At the end of each drone arm a motor mount straddles the tube, and its screws need something to bite in. The tube's flanks are only 2 mm thick. Inside it measures 26 mm wide by 35.4 mm high, with 3 mm bevels in the corners. Measure from the motor's axis on the tube's centre line, x outboard: the tube ends at x 19. Four M3 × 10 screws come in from the sides at x ±13, 11 mm above the centre line, and their tips stop 7 mm from the middle. An end cap's plug fills the tube up to 7.2 mm above the centre line. The rotor pulls up with 84 N and twists with 2.8 N m. It has to be light, since it sits at the far end of the arm. 240 a year.

Two millimetres of flank hold only four turns of an M3 thread, too few for a motor, so the threads go into a block bonded inside the tube. 6061 aluminium takes them well and is quickly milled.

The block is 25.6 mm wide, which leaves 0.2 mm a side for adhesive. It fills only the top 10 mm of the tube, from 7.5 mm above the centre line, and so stays clear of the cap's plug. Its 33 mm length puts solid metal round both pairs of screws, each with 5.7 mm of thread.

Between them a 19 × 20 mm pocket goes right through, which leaves about 11 g. The rotor's 84 N, on the flat parts of the sides alone, loads the bond with roughly 0.25 MPa. The 5 mm corner radii clear the tube's bevels.

The model, in FreeCAD:

```python
"""Tip insert. Bonded in the tube's upper half; takes the motor mount's screws."""

import FreeCAD as App
import Part
from FreeCAD import Vector

GLUE_GAP = 0.2
ARM_W = 30
ARM_H = 38
ARM_WALL, ARM_FLANK = 1.3, 2  # thick flanks put the first sideways mode at 57 Hz, 47 to 53 on the hub, over the rotors' 30 to 42 in descent and hover
MOUNT_SCREW_X = 13
MOUNT_SCREW_Z = 11
PLUG_W, PLUG_H, PLUG_R = ARM_W - 2 * (ARM_FLANK + GLUE_GAP), ARM_H - 2 * (ARM_WALL + GLUE_GAP), 5
INSERT_L, INSERT_LOW, INSERT_POCKET = 33, 7.5, (19, 20, 3.5)

plug = Part.makeBox(INSERT_L, PLUG_W, PLUG_H / 2 - INSERT_LOW, Vector(-INSERT_L / 2, -PLUG_W / 2, INSERT_LOW))
top_edges = [e for e in plug.Edges if e.BoundBox.XLength > INSERT_L / 2 and e.CenterOfMass.z > INSERT_LOW + 1]
plug = plug.makeFillet(PLUG_R, top_edges)

pocket_l, pocket_w, pocket_r = INSERT_POCKET
pocket = Part.makeBox(pocket_l, pocket_w, PLUG_H, Vector(-pocket_l / 2, -pocket_w / 2, 0))
pocket = pocket.makeFillet(pocket_r, [e for e in pocket.Edges if e.BoundBox.ZLength > PLUG_H / 2])
plug = plug.cut(pocket)

for x in (-MOUNT_SCREW_X, MOUNT_SCREW_X):
    plug = plug.cut(Part.makeCylinder(1.5, 2 * PLUG_W, Vector(x, -PLUG_W, MOUNT_SCREW_Z), Vector(0, 1, 0)))

result = plug
Part.show(result)
```
